This is the middle housing of a 750 W servo motor, between a front and a rear bracket. 20,000 a year. z runs rearwards from its front end, x towards the cables.
- The brackets are 91 mm apart and 80 mm square. Their spigots, 4 mm long with O-rings, are 71.96 mm (front) and 72.96 mm (rear).
- Steel stator: 73.08 mm outside, from z = 14.5 to 72.5, inserted from the rear. It must stay put at 7.16 N m, even if heat loosens it. A groove in its back, 3.05 wide with its floor 34.9 from the axis, faces +x.
- Four M4 screws pass from end to end at (35.5, 21) and its quarter turns.
- M6 bolt heads with washers, 12 mm across, at (±31.8, ±31.8), are reached from behind.
- Four 1.5 mm cores in a 6.5 mm grommet leave on +x at z = 84.7.
- A label covers z = 12.5 to 62.5 on +x.
- About 84 W of heat; outdoor-grade splash and dust.

Everything outside runs straight from end to end, so I extrude it in 6063, saw it and machine only bore, ends and cross holes. Aluminium also carries the heat out.

The bolt heads need the corners cut back to 25 mm from the axis, with a 7 mm radius. The wall is then 3.5 mm at the flats but 1.75 mm on the diagonals, and 1.3 mm at the rear mouth, where a cone leads the O-ring in. The screw channels are 4.6 mm and keep 1.7 mm to the nearest flank.

The bore is 73 mm from the rear and 72 mm in front. The step at z = 14.5 stops the stator, and a groove there clears its corner. The 0.08 mm shrink is lost after about 100 K, so a 2.98 mm hole takes a pressed 3 mm dowel into the stator's groove. At z = 58.5 the label hides it.

CAD program (OpenSCAD, mm):

```openscad
// Frame, with z = 0 at its front end. The sizes named ..._Z count from the motor's mounting face, FRAME_Z further forward.

$fn = 192;

SIDE = 80;
RELIEF_AT = 25;  // from the axis to the flanks of the corner reliefs
RELIEF_R = 7;
EDGE_R = 1.5;
FRAME_Z = 15.5;
BRACKET_Z = 106.5;
TIE_AT = [35.5, 21];  // one of four tie screws, a quarter turn apart
RELIEF = [1.1, 0.2];  // width and depth of the groove at a seat's shoulder
FRAME_LENGTH = BRACKET_Z - FRAME_Z;
FRONT_BORE = 72;
STATOR_BORE = 73;
RING_LEAD_IN = [0.45, 0.9];  // width and length of the cone that an O-ring enters by
DOWEL = [3, 5];  // ISO 2338, under the label: it guides the stator into the frame and keys it
DOWEL_Z = 74;
DOWEL_GRIP = 0.02;
DOWEL_HOLE = DOWEL[0] - DOWEL_GRIP;
TIE_CHANNEL = 4.6;
WIRE_HOLE = 6.5;  // for the grommet
WIRE_HOLE_Z = 100.2;
STACK_Z = 30;
eps = 0.01;

FRAME_SHOULDER = STACK_Z - FRAME_Z;
FRAME_BORE = [
    [STATOR_BORE / 2 + RING_LEAD_IN[0], FRAME_LENGTH],
    [STATOR_BORE / 2, FRAME_LENGTH - RING_LEAD_IN[1]],
    [STATOR_BORE / 2, FRAME_SHOULDER],
    [FRONT_BORE / 2, FRAME_SHOULDER],
    [FRONT_BORE / 2, RING_LEAD_IN[1]],
    [FRONT_BORE / 2 + RING_LEAD_IN[0], 0]
];

// The square with relieved corners.
module body_section() {
    offset(r = EDGE_R) offset(delta = -EDGE_R)
        offset(r = -RELIEF_R) offset(delta = RELIEF_R)
            union() {
                square([SIDE, 2 * RELIEF_AT], center = true);
                square([2 * RELIEF_AT, SIDE], center = true);
            }
}

module bore() {
    rotate_extrude()
        polygon([
            [0, FRAME_LENGTH + eps],
            [STATOR_BORE / 2 + RING_LEAD_IN[0], FRAME_LENGTH + eps],
            each FRAME_BORE,
            [FRONT_BORE / 2 + RING_LEAD_IN[0], -eps],
            [0, -eps]
        ]);
    translate([0, 0, FRAME_SHOULDER])
        cylinder(r = STATOR_BORE / 2 + RELIEF[1], h = RELIEF[0]);
}

module frame() {
    difference() {
        linear_extrude(FRAME_LENGTH) body_section();
        for (a = [0 : 90 : 270])
            rotate(a)
                translate([TIE_AT[0], TIE_AT[1], -eps])
                    cylinder(d = TIE_CHANNEL, h = FRAME_LENGTH + 2 * eps);
        bore();
        for (hole = [[WIRE_HOLE, WIRE_HOLE_Z], [DOWEL_HOLE, DOWEL_Z]])
            translate([SIDE / 2 - 8, 0, hole[1] - FRAME_Z])
                rotate([0, 90, 0])
                    cylinder(d = hole[0], h = 8 + eps);
    }
}

frame();
```
